- Four of these hang a stack of two circuit boards under a bulkhead in a racing quadcopter; 800 a year.
- Above: a 2 mm plate with a 3.4 mm hole for each. The stack is slid up blind from below and can be fastened only from above, in M3; a locknut is 4 mm high.
- Below, 24 mm under the plate: a 4 mm steel sleeve in a rubber grommet of 7.5 mm diameter, which must be kept from lifting. An M3 bolt comes up through it and reaches 8.5 mm further.
- The stack is bolted together at the bench before it goes in.
- Load: about 0.1 kg of boards at 10 g, so some 2.5 N of pull on each.

The load is trivial. What matters is that the stack finds its holes blind and can be fastened from above.

Each column therefore ends in its own M3 stud, 7 mm long with a tapered tip, which acts as the pilot. Plate and nut take 6 mm of it, and 1 mm stands proud. A loose screw from above would have to find a thread that nobody can see.

The lower end is tapped from a 10 mm hole, which takes the bolt's 8.5 mm with room at the bottom.

I use hexagon bar, 6 mm across flats, in 6061-T6. It leaves 1.5 mm of metal round the thread, gives a spanner its grip without milling, and covers enough of the grommet to hold it down. The bar is sawn, then both ends are worked in a collet on the lathe.

The model, in FreeCAD:

```python
"""Stack column. Its stud is the pilot that finds the bulkhead's hole."""

import math

import FreeCAD as App
import Part
from FreeCAD import Vector

COLUMN_AF, COLUMN_L, COLUMN_THREAD, COLUMN_STUD = 6, 24, 10, 7

corner = COLUMN_AF / 2 / math.cos(math.radians(30))
points = [
    Vector(corner * math.cos(math.radians(a)), corner * math.sin(math.radians(a)), 0)
    for a in range(0, 360, 60)
]
column = Part.Face(Part.makePolygon(points + points[:1])).extrude(Vector(0, 0, COLUMN_L))

tip = COLUMN_L + COLUMN_STUD
stud = Part.makeCylinder(3 / 2, COLUMN_STUD - 0.5, Vector(0, 0, COLUMN_L))  # M3
stud_end = Part.makeCone(3 / 2, 1, 0.5, Vector(0, 0, tip - 0.5))
column = column.multiFuse([stud, stud_end])
column = column.cut(Part.makeCylinder(3 / 2, COLUMN_THREAD))  # M3

result = column.removeSplitter()
Part.show(result)
```
